This part hangs a drone's cargo from its frame, between two battery packs that stand 35 mm apart. Measure from the lifting eye, x across the craft and z up. Side beams with inner faces at x ±175 offer M6 screws at z 286 and 318. The eye takes an M10 bolt, loosely, in a link with a 13.6 mm slot. A battery tub's floor at z 21 to 24 has a slot 50 mm across the craft and 13 mm fore and aft, which may steady the part.

The top, at z 330, is level with the packs and carries their latch: an M6 screw in the middle and two M8 spring plungers, 16 mm long, at x ±10. The proof load is 2,060 N, straight down or up to 30° off; fore and aft it acts at z -52. Rain reaches it, and 300 are needed a year.

The load starts at one low point and ends at two high ones, with only a narrow gap between. So I use an upright triangular plate: two sloping limbs in tension and a strut along the top that keeps the side beams apart.

It is 7075-T6, laser-cut, and anodised because bare 7075 pits in rain. Straight down, each limb sees 1,200 / (22 x 12) = 5 MPa. Fore or aft, the 40 mm wide tip bends at the tub's floor: 1,030 x 74 / 960 = 79 MPa. Strength doesn't set the thickness. The threads do: an M8 plunger in the top edge leaves 2 mm of metal on each side of a 12 mm plate. The same thickness leaves 0.5 mm fore and aft in the tub's slot, which steadies the eye when the rope pulls forward or back.

A window removes the idle middle. The strut above it is 26 mm high, enough for the plungers' holes. The four M6 side threads are tapped 17 mm into the plate's ends.

CAD program (CadQuery, mm):

```python
"""Sling beam. The origin lies 262 mm below the eye's centre, so z here is the brief's z plus 262."""

import cadquery as cq

BEAM_W = 30
SIDE_X = 190
SLING_SCREWS = (548, 580)
TUB_Z = 283
TUB_WALL = 3
PAD = (20, 100, 6)
PACK = (300, 165, 300)
TUB_FLOOR = TUB_Z + TUB_WALL
PACK_Z = TUB_FLOOR + PAD[2]
SLING_T = 12
SLING_TOP = PACK_Z + PACK[2]
EYE_Z = 262
EYE_R = 20
EYE_D = 11.5
PLUNGER = (8, 16)
DETENT_R = 10
PITCH = {3: 0.5, 4: 0.7, 5: 0.8, 6: 1, 8: 1.25, 10: 1.5, 16: 1}


def mirrored(half):
    """The corners of an outline from those on its +x side."""
    return half + [(-x, z) for x, z in reversed(half)]


def blind_tap(at, d, depth):
    """Cutters for blind tapped holes, drilled three pitches past their thread."""
    thread = at.circle(d / 2).extrude(-depth)
    return thread.union(at.circle((d - PITCH[d]) / 2).extrude(-(depth + 3 * PITCH[d])))


SLING_X = SIDE_X - BEAM_W / 2
SLING_WINDOW = [(0, EYE_Z + 46), (138, SLING_TOP - 56), (138, SLING_TOP - 26), (-138, SLING_TOP - 26), (-138, SLING_TOP - 56)]


def sling_plate():
    """A triangle: its top is the strut between the side beams, its tip the eye."""
    # x, z, corner radius
    half = [(EYE_R, EYE_Z + 30, 30), (SLING_X - 12, SLING_SCREWS[0] - 14, 12), (SLING_X, SLING_SCREWS[0] - 12, 2), (SLING_X, SLING_TOP, 3)]
    plate = (
        cq.Workplane("XZ")
        .polyline(mirrored([(EYE_R, EYE_Z)] + [(x, z) for x, z, r in half]))
        .threePointArc((0, EYE_Z - EYE_R), (EYE_R, EYE_Z))
        .close()
        .extrude(SLING_T / 2, both=True)
    )
    for x, z, r in half:
        corners = cq.selectors.BoxSelector((-x - 0.05, -1, z - 0.05), (x + 0.05, 1, z + 0.05))
        plate = plate.edges(corners).fillet(r)
    window = cq.Workplane("XZ").polyline(SLING_WINDOW).close().extrude(SLING_T, both=True).edges("|Y").fillet(10)
    return plate.cut(window)


side_screws = blind_tap(cq.Workplane("YZ", origin=(SLING_X, 0, 0)).pushPoints([(0, z) for z in SLING_SCREWS]), 6, 17)
top = cq.Workplane("XY", origin=(0, 0, SLING_TOP))
top_screw = blind_tap(top.pushPoints([(0, 0)]), 6, 14)
plungers = blind_tap(top.pushPoints([(DETENT_R, 0), (-DETENT_R, 0)]), PLUNGER[0], PLUNGER[1] + 2)
eye = cq.Workplane("XZ", origin=(0, 0, EYE_Z)).circle(EYE_D / 2).extrude(SLING_T, both=True)

result = (
    sling_plate()
    .cut(side_screws)
    .cut(side_screws.mirror("YZ"))
    .cut(top_screw)
    .cut(plungers)
    .cut(eye)
)
```
